The elbow of a gauge stand turns the pull of one knob into a push along the arm. This part does it for the lower arm. Datum: where the elbow's axis crosses the arm's.

- It slides in a 16 mm bore, over an 8 mm bolt.
- A washer pushes it inward with up to 2.9 kN, acting 13.5 mm to the knob's side of the datum.
- An 8 mm hard ball, centred 10 mm from the elbow's axis on the arm's line, must be driven outward with at least 3.5 kN. Take friction as 0.1.
- The ball is already in place when this part goes in from the knob's side. The part must also draw out for cleaning, and must not spin in use.
- Another part begins 16.5 mm inward of the datum; leave 2 mm for movement.
- Greased, with some coolant. 4,000 a year.

The force ratio sets the ramp. At 25 degrees the ball gets 2.9/(tan(25° + 5.7°) + 0.1) = 4.2 kN; at 35 degrees it would get only 3.0.

The ramp is a groove of the ball's own 4 mm radius, so the ball bears along an arc and also keeps the sleeve from spinning. From its deep end the groove runs straight out through the inner face. The sleeve can therefore slide in past the ball, and draw out again.

The body is 15.95 mm in diameter and 26.5 mm long, ending 13 mm inward of the datum, which leaves 3.5 mm to the next part. Its 8.2 mm bore clears the bolt. About 1.3 mm of wall remains under the groove's deepest part.

A hard ball on a ramp calls for a hard skin over a tough core: 16MnCr5, turned, milled with a ball cutter, case-hardened 0.5 mm deep and ground outside.

The model, in OpenSCAD:

```openscad
// Ramp sleeve.

$fn = 96;

PLAY = 0.05;
EDGE = 0.5;
// ramp and transfer ball
RAMP = 25;
PUSH = 8;
PUSH_AT = 10;
HUB_BORE = 16;
RAMP_RUN = [-1.5, 8];
SLEEVE = [-13.5, 13];
SLEEVE_BORE = 8.2;
eps = 0.01;

// The ends of a ramp groove's centre line; the transfer ball lies on +X, and the ramp rises toward -Z.
function ramp_ends() =
    let (way = [sin(RAMP), 0, -cos(RAMP)])
    [for (run = RAMP_RUN) [PUSH_AT, 0, 0] + way * run];

// A groove of the ball's radius. It runs out at the inner end, so the sleeve enters only when it faces the ball, and draws out again.
module ramp() {
    deep = ramp_ends()[0];
    r = PUSH / 2;

    // groove
    hull()
        for (end = ramp_ends())
            translate(end)
                rotate([0, -RAMP, 0])
                    sphere(r);

    // entry
    translate(deep)
        cylinder(r = r, h = HUB_BORE);
}

module pin(d, length, edge = EDGE) {
    rotate_extrude()
        polygon([
            [0, 0],
            [d / 2 - edge, 0],
            [d / 2, edge],
            [d / 2, length - edge],
            [d / 2 - edge, length],
            [0, length]
        ]);
}

module sleeve() {
    length = SLEEVE[1] - SLEEVE[0];
    translate([0, 0, SLEEVE[0]])
        difference() {
            pin(HUB_BORE - PLAY, length);
            translate([0, 0, -eps])
                cylinder(d = SLEEVE_BORE, h = length + 2 * eps);
        }
}

difference() {
    sleeve();
    ramp();
}
```
